Design the can that holds a frameless motor behind a robot joint's gear. Measure back from the gear housing's rear face, which is 104.9 across, or 103.8 where the housing is wedged.

- An 85 gear ring stands 2.5 proud of that face. On it are twelve M4 screw heads, 4 high, on a 75 circle.
- The rotor's front bearing, 30 × 42 × 7, sits from 4 to 11. The gear pulls it forward, and a spring adds 200 N.
- The stator is 70 across and 18 long from 17, with 5 mm windings, 66 across, at both ends.
- The arm's web bears at 11, at the bottom of a 105 bore. It has an 81 hole. In three of a robot's five such joints, six M5 screws on a 95 circle pass from it into the gear housing; in the other two the gear housing is wedged toward the web and presses the can against it. The joint's 224 N m goes through this clamped stack.
- A lid with a 70 spigot closes the can at 43, with three M2.5 screws on a 75 circle.
- Six 1.3 mm motor leads come out near 38, in a rubber bush for a 5.5 hole. The web's hole has a notch that lets their loops pass.
- Angles count from one M5 screw, anticlockwise seen from the gear: the twelve heads start at 15°, the lid's screws at 0°, and the leads and the notch are at 30°. The gear housing also has three M4 threads on the 95 circle, which start at 15°.

300 a year.

The rotor runs true only if stator, bearing and gear share one axis. I turn the part from 6061-T6 and cut the stator's and bearing's seats in one chucking. The gear's recess opens the other way, so I turn it in a second one, with the part held by the stator's seat on an expanding mandrel.

A flange 11 thick fills the space between gear housing and web, so the M5 screws clamp solid metal. Three M4 screws hold the can to the gear before it goes into the arm. An 85.04 recess centres it on the gear ring, and twelve pockets clear the screw heads.

The bearing seat is 42.02, a sliding fit, with a 1 mm lip in front that takes the forward pull. The can is 80 outside, to pass the 81 hole, and 70.05 inside, which leaves a 5 mm wall for the lid's M2.5 threads. A narrow shoulder sets the stator at 17, where glue holds it, and a 67.25 bore in front of it clears the windings. One 5.5 hole lets the leads out.

The model, in FreeCAD:

```python
"""Motor housing 25. The gear housing's rear face, from which the brief measures, lies at z = -59.5, and back is toward -z."""

import math
import FreeCAD as App
import Part
from FreeCAD import Vector

THREADS = {2.5: (4.5, 2.5, 2, 2.9, 5, .45), 4: (7, 4, 3, 4.5, 7.5, .7), 5: (8.5, 5, 4, 5.5, 9.5, .8)}

FIT = 0.04
BEARING_PLAY = 0.02
LEAD_ANGLE = 30

housing_d = 105
ring_d = 85
ball, ball_w = (30, 42), 7
stator = (70, 51, 40)
stack, coil, rim, can_d, plug, seat_t, brake_l = 18, 5, 2, 80, 2, 4, 15
lead = 5.5
# screws: thread, length, circle, count, first angle
ring_screws = (4, 16, 75, 12, 15)
motor = (4, 12, 95, 3, 15)
mount = (5, 25, 95, 6, 0)
brake = (2.5, 16, 75, 3, 0)
brake_sink = 8

# The output face is z = 0 and the motor lies below.
z_wave = -62
z_back = z_wave + 2.5
z_wall = z_wave - 0.5
z_mount = z_wall - 1 - ball_w
z_stack = z_mount - 1 - coil
z_tail = z_stack - stack - coil - 1
z_end = z_tail - plug


def polar(r, angle, z=0):
    return Vector(r * math.cos(math.radians(angle)), r * math.sin(math.radians(angle)), z)


def circle_of(screws, z=0):
    """The places of a circle of screws."""
    _, _, pcd, count, first = screws
    return [polar(pcd / 2, first + k * 360 / count, z) for k in range(count)]


def broken(points):
    """An outline whose corners (a, b, chamfer) are cut off."""
    out = []
    for k, p in enumerate(points):
        if len(p) == 2:
            out.append(p)
            continue
        for q in (points[k - 1], points[(k + 1) % len(points)]):
            t = p[2] / math.dist(p[:2], q[:2])
            out.append((p[0] + (q[0] - p[0]) * t, p[1] + (q[1] - p[1]) * t))
    return out


def turned(section):
    """A round piece from its half section, given by its corners (r, z)."""
    points = [Vector(r, 0, z) for r, z in broken(section)]
    face = Part.Face(Part.makePolygon(points + points[:1]))
    return face.revolve(Vector(0, 0, 0), Vector(0, 0, 1), 360)


def tapped(d, length):
    """A blind thread, upward from z = 0, for a screw that goes in by length: tapped 1.6 pitches and drilled 3.5 pitches deeper."""
    pitch = THREADS[d][5]
    r, core = d / 2, (d - pitch) / 2
    thread, depth = length + 1.6 * pitch, length + 3.5 * pitch
    return turned([(0, -0.5), (r, -0.5), (r, thread), (core, thread), (core, depth), (0, depth + 0.36 * core)])


# The can for the stator, piloted on the circular spline. Its lip takes the wave generator's pull through the rotor's front bearing.
r, lip, seat, ring = housing_d / 2 - 0.1, ball[1] / 2 - 1.2, stator[0] / 2 + 0.025, (ball[1] + BEARING_PLAY) / 2
pilot, thick = ring_d / 2 + FIT / 2, z_back - z_mount + 1
section = [(lip, z_wall), (pilot, z_wall), (pilot, z_back, 0.4), (r, z_back, 0.3),
           (r, z_mount, 0.5), (can_d / 2, z_mount), (can_d / 2, z_end, 0.3), (seat, z_end, 0.4), (seat, z_stack),
           (seat - rim + 0.6, z_stack), (seat - rim + 0.6, z_mount), (ring, z_mount, 0.3), (ring, z_wall - 1), (lip, z_wall - 1)]
housing = turned(section)

bores = []
for p in circle_of(ring_screws, z_wall - ring_screws[0]):
    bores.append(Part.makeCylinder(THREADS[ring_screws[0]][4] / 2, ring_screws[0] + 0.5, p))
for p in circle_of(mount, z_mount - 0.5):
    bores.append(Part.makeCylinder(THREADS[mount[0]][3] / 2, thick + 0.5, p))
for p in circle_of(motor, z_mount - 0.5):
    clear = Part.makeCylinder(THREADS[motor[0]][3] / 2, thick + 0.5, p)
    sink = Part.makeCylinder(THREADS[motor[0]][4] / 2, motor[0] + 0.5 + 0.5, p)
    bores.append(clear.fuse(sink))
brake_hole = tapped(brake[0], brake[1] + brake_sink - brake_l - seat_t)
for p in circle_of(brake, z_end):
    bores.append(brake_hole.translated(p))
bores.append(Part.makeCylinder(lead / 2, can_d / 2 - seat + 1.5, polar(seat - 1, LEAD_ANGLE, z_tail + 3), polar(1, LEAD_ANGLE)))

result = housing.cut(bores)
Part.show(result)
```
